A driverless truck looks ahead with a depth camera hung in front of its post. This part holds the camera at a fixed downward angle of 15°.

- Datum: x = 0 on the post's front face, y = 0 on its middle, and z = 0 where the plane of the camera's top meets the post.
- The post is 120 mm wide and has M5 threads at y = ±25, z = 26.
- The camera weighs 400 g. It is 90 mm wide and lies between 55 and 138 mm from the post, measured down the slope. Its M4 threads are at 95 mm, y = ±25, and open upward.
- The camera's cable leaves the post at z = -30, under the camera's plane; keep that way free.
- Floor joints shake it with up to 3 g, and the aim must not drift.
- One per truck, 300 a year.

The aim is the job, so I want one piece with one angle in it. A strip of 5 mm S235, 80 mm wide, is laser-cut and bent once. A leg 46 mm high lies on the post, and a tongue 140 mm long slopes down by 15° and covers the camera's whole length.

The camera hangs under the tongue, with its screws dropped in from above. Because the upright leg points up from the bend, nothing of the arm reaches the cable's way below.

At 3 g the camera and the 0.44 kg tongue bend the root with 9.81 × 3 × (0.4 × 97 + 0.44 × 70) = 2,050 N mm. On a section of 333 mm³ that is 6.2 MPa, so the bend won't creep out of its angle. The holes are 5.5 mm for the post and 4.5 mm for the camera, cut with the outline.

The model, in CadQuery:

```python
"""Camera arm, drawn where it stands on the truck: the brief's datum lies at x = 235, y = 0, z = 1925."""

import math
import cadquery as cq

POST_X = 175
POST_W = 120
POST_FACE = POST_X + POST_W / 2
ARM_Z = 1925
ARM_L = 140
ARM_T = 5
ARM_DROP = 15
SIDES = (-1, 1)
FREE = {3: 3.4, 4: 4.5, 5: 5.5, 6: 6.6, 8: 9, 10: 11, 12: 13.5, 16: 17.5}


def sin(angle):
    return math.sin(math.radians(angle))


def cos(angle):
    return math.cos(math.radians(angle))


ARM = cq.Plane(
    origin=(POST_FACE, 0, ARM_Z),
    xDir=(cos(ARM_DROP), 0, -sin(ARM_DROP)),
    normal=(sin(ARM_DROP), 0, cos(ARM_DROP)),
)
ARM_BOLTS = [(s * 25, ARM_Z + 26) for s in SIDES]
CAMERA_BOLTS = [(95, s * 25) for s in SIDES]

tip = ARM.toWorldCoords((ARM_L, 0, 0))
tip_top = ARM.toWorldCoords((ARM_L, 0, ARM_T))
bend = (POST_FACE, ARM_Z)
bend_inside = (POST_FACE + ARM_T, ARM_Z + ARM_T * cos(ARM_DROP) / (1 + sin(ARM_DROP)))

# The bent strip, with an inside radius equal to its thickness
arm = (
    cq.Workplane("XZ")
    .polyline([
        (POST_FACE, ARM_Z + 46),
        bend,
        (tip.x, tip.z),
        (tip_top.x, tip_top.z),
        bend_inside,
        (POST_FACE + ARM_T, ARM_Z + 46),
    ])
    .close()
    .extrude(40, both=True)
    .edges(cq.selectors.NearestToPointSelector((bend[0], 0, bend[1])))
    .fillet(2 * ARM_T)
    .edges(cq.selectors.NearestToPointSelector((bend_inside[0], 0, bend_inside[1])))
    .fillet(ARM_T)
)

# Bolt holes to the post
arm = arm.cut(
    cq.Workplane("YZ", origin=(POST_FACE, 0, 0))
    .pushPoints(ARM_BOLTS)
    .circle(FREE[5] / 2)
    .extrude(ARM_T)
)

# Bolt holes for the camera
arm = arm.cut(
    cq.Workplane(ARM)
    .pushPoints(CAMERA_BOLTS)
    .circle(FREE[4] / 2)
    .extrude(ARM_T)
)

result = arm
```
